A laser mirror has to be tilted by fractions of a milliradian and then stay put. This part holds the mirror in front of a fixed post.

Requirements, from the beam's axis, looking out through the post toward this part:
- Mirror 20 mm across and 5 mm thick, glued in from the side away from the post. The beam is under 9 mm.
- Post face 50 mm wide, flat, from 25 mm above the axis to 45 mm below it. Two M4 spring-loaded screws at (17, 0) and (0, -17) pull the part toward it.
- Three M4x0.5 screws with ball tips, run through the part, push against the post.
- An 8 mm flash lamp must be drawn past at (-18, 0) and taken out sideways to the left, without moving the mirror.
- No stray reflections. Indoor, 10 to 35 °C.
- 600 a year.

Tilt in two directions calls for three points at a right angle. I put the fine screws at (17, 17), (17, -17) and (-17, -17). The corner screw is the pivot, and each of the others tilts the mirror about one axis. At 34 mm apart, one turn of 0.5 mm gives 15 mrad, so a few degrees of turn give a fraction of one.

The pull screws lie midway between the pivot and each adjuster, so each spring loads its two neighbours equally. They pass through 4.5 mm holes that let the plate tilt.

The plate is 48 mm square and 8 mm thick, milled 6061, black anodised. The mirror sits in a 20.2 mm recess, 5 mm deep, behind a 14 mm bore; the ledge locates it and the beam passes clear.

An 11 mm slot, open to the left, gives the lamp 1.5 mm all round. Its end stops about 2 mm short of the mirror's recess.

The part in build123d (millimetres):

```python
"""Tilt plate."""

import itertools
from build123d import *

UP = (0, 0, 1)
RIGHT = (1, 0, 0)
BACK = (0, 1, 0)
FRONT = (0, -1, 0)


def grid(x, y, z):
    """All points with these coordinates; each may be one number or several."""
    return list(itertools.product(*(v if isinstance(v, (tuple, list)) else (v,) for v in (x, y, z))))


CLEAR = {3: 3.4, 4: 4.5, 5: 5.5, 6: 6.6, 8: 9, 10: 11, 12: 13.5}
LEAD_IN = 0.5
ADJUSTERS = ((17, 17), (-17, -17), (17, -17))
PULLS = ((17, 0), (0, -17))
TILT_T = 8
LAMP_NOTCH = 11
LAMP_X = 18
IN_FACE = (Align.CENTER, Align.CENTER, Align.MAX)


def facing(points, way):
    """A place at each point, with its z along way."""
    return [Location(Plane(p, BACK if abs(way[0]) > 0.9 else UP if abs(way[0]) > 0.1 else RIGHT, way)) for p in points]


def slab(points, way, w, d, h, r=0, mode=Mode.ADD):
    """A rectangle with round corners at each point, extruded along way."""
    with BuildSketch(*facing(points, way)) as sketch:
        RectangleRounded(w, d, r) if r else Rectangle(w, d)
    extrude(sketch.sketch, h, dir=way, mode=mode)


def holes(points, way, d, depth):
    """Holes into a face that looks along way."""
    with Locations(*facing(points, way)):
        Cylinder(d / 2, depth, align=IN_FACE, mode=Mode.SUBTRACT)


def seat(points, way, d, depth):
    """A fitted bore with a lead-in."""
    holes(points, way, d, depth)
    with Locations(*facing(points, way)):
        Cone(d / 2, d / 2 + LEAD_IN, LEAD_IN, align=IN_FACE, mode=Mode.SUBTRACT)


def lamp_notch(thick):
    """A slot, open to the left, through which the lamp is drawn past the mirror and taken out sideways."""
    with BuildSketch(Plane.XZ) as sketch:
        with Locations((-LAMP_X - 10, 0)):
            SlotCenterToCenter(20, LAMP_NOTCH)
    extrude(sketch.sketch, thick, dir=BACK, mode=Mode.SUBTRACT)


with BuildPart() as part:
    slab(grid(0, 0, 0), BACK, 48, 48, TILT_T, 4)
    holes(grid(0, 0, 0), FRONT, 14, TILT_T)
    seat(grid(0, TILT_T, 0), BACK, 20.2, 5)
    holes([(x, 0, z) for x, z in ADJUSTERS], FRONT, 4, TILT_T)  # M4 x 0.5
    holes([(x, 0, z) for x, z in PULLS], FRONT, CLEAR[4], TILT_T)
    lamp_notch(TILT_T)

result = part.part
```
